This is the vacuum chamber of a carton gripper. Datum is the centre of its underside: x along, y across, z up, in mm.

- Below: a glued foam pad, 259 × 130, with 21 cells of 22 diameter, at x −90 to 90 in steps of 30 and y −36, 0 and 36. An uncovered cell must not spoil the vacuum.
- Above: a carrying plate at z 52, with four M6 screws at x −70 and −20, y ±42, reaching 7 mm in.
- Inside: an ejector 28 thick, along x at z 27.
- Ends: covers 12.7 thick, flush with the pad, each with four M5 at y ±56, z 10 and 34.
- A vacuum switch with an M8 port at (−98, 0) on top.

The vacuum is 55 kPa. The next gripper row is 154 away. It flies at the end of a robot arm, so keep it light. 800 a year.

The chamber has the same section from end to end, and 800 a year repays a die, so it is an extrusion in 6063-T6, sawn to 234 mm. With both covers that matches the pad. Width is 130 mm, which leaves 24 mm to the next row.

The floor is 5 mm thick over a 98 mm span. At 55 kPa it bends with about 16 MPa. Each cell gets a hole of only 1 mm through this floor, so an uncovered cell leaks little and the others keep their grip.

The section puts metal where screws go. The corners are solid for the end covers' M5, and 16 mm of metal stands above the chamber at y ±42, so the M6 threads end blind and stay airtight. In the middle the roof is 6 mm, and the switch's M8 port breaks through it on purpose. The chamber is 41 mm high there and clears the ejector all round.

The part in CadQuery (millimetres):

```python
"""Gripper body."""

import math
import cadquery as cq

PITCH = {5: 0.8, 6: 1}
TAP_DRILL = {5: 4.2, 6: 5}


def grid(us, vs):
    return [(u, v) for u in us for v in vs]


def threads(plane, points, d, length, grip):
    """The screws' tapped holes."""
    thread = math.ceil(length - grip + 1.5 * PITCH[d])
    depth = thread + 2 * PITCH[d]
    drill = TAP_DRILL[d]
    tool = (
        cq.Workplane("XZ")
        .polyline([(0, 0), (d / 2, 0), (d / 2, -thread), (drill / 2, -thread), (drill / 2, -depth), (0, -depth - 0.3 * drill)])
        .close()
        .revolve(360, (0, 0, 0), (0, 1, 0))
        .val()
    )
    return plane.pushPoints(points).eachpoint(lambda loc: tool.moved(loc), useLocalCoordinates=True)


BRIDGE_T = 12.7
BODY_H = 52
BODY_LENGTH = 234
CAP_T = 12.7
CAP_BOLTS = grid((-56, 56), (10, 34))
SUCTION = grid(range(-90, 91, 30), (-36, 0, 36))
THROTTLE_D = 1
SWITCH_AT = (-98, 0)
BODY_SIDE = [(65, 0), (65, 11), (63.5, 12), (65, 13), (65, 40), (62, 48), (55, BODY_H), *[(y + s, BODY_H - 1.5 * (s == 0)) for y in (30, 18) for s in (2, 0, -2)]]
BODY_SECTION = [*BODY_SIDE, *[(-y, z) for y, z in BODY_SIDE[::-1]]]
BODY_ROOM = [(-49, 5), (49, 5), (49, 17), (60, 19), (60, 25), (49, 27), (49, 36), (34, 36), (32, 46), (-32, 46), (-34, 36), (-49, 36), (-49, 27), (-60, 25), (-60, 19), (-49, 17)]

bridge_holes = threads(cq.Workplane("XY", origin=(0, 0, BODY_H)), grid((-70, -20), (-42, 42)), 6, 20, BRIDGE_T)
cap_holes = threads(cq.Workplane("YZ", origin=(BODY_LENGTH / 2, 0, 0)), CAP_BOLTS, 5, 20, CAP_T - 5)
suction_holes = cq.Workplane("XY").pushPoints(SUCTION).circle(THROTTLE_D / 2).extrude(5.5)
switch_hole = cq.Workplane("XY", origin=(0, 0, BODY_H)).center(*SWITCH_AT).circle(8 / 2).extrude(-9)

body = (
    cq.Workplane("YZ")
    .polyline(BODY_SECTION).close()
    .polyline(BODY_ROOM).close()
    .extrude(BODY_LENGTH / 2, both=True)
    .cut(bridge_holes)
    .cut(cap_holes)
    .cut(cap_holes.mirror("YZ"))
    .cut(suction_holes)
    .cut(switch_hole)
)

result = body
```
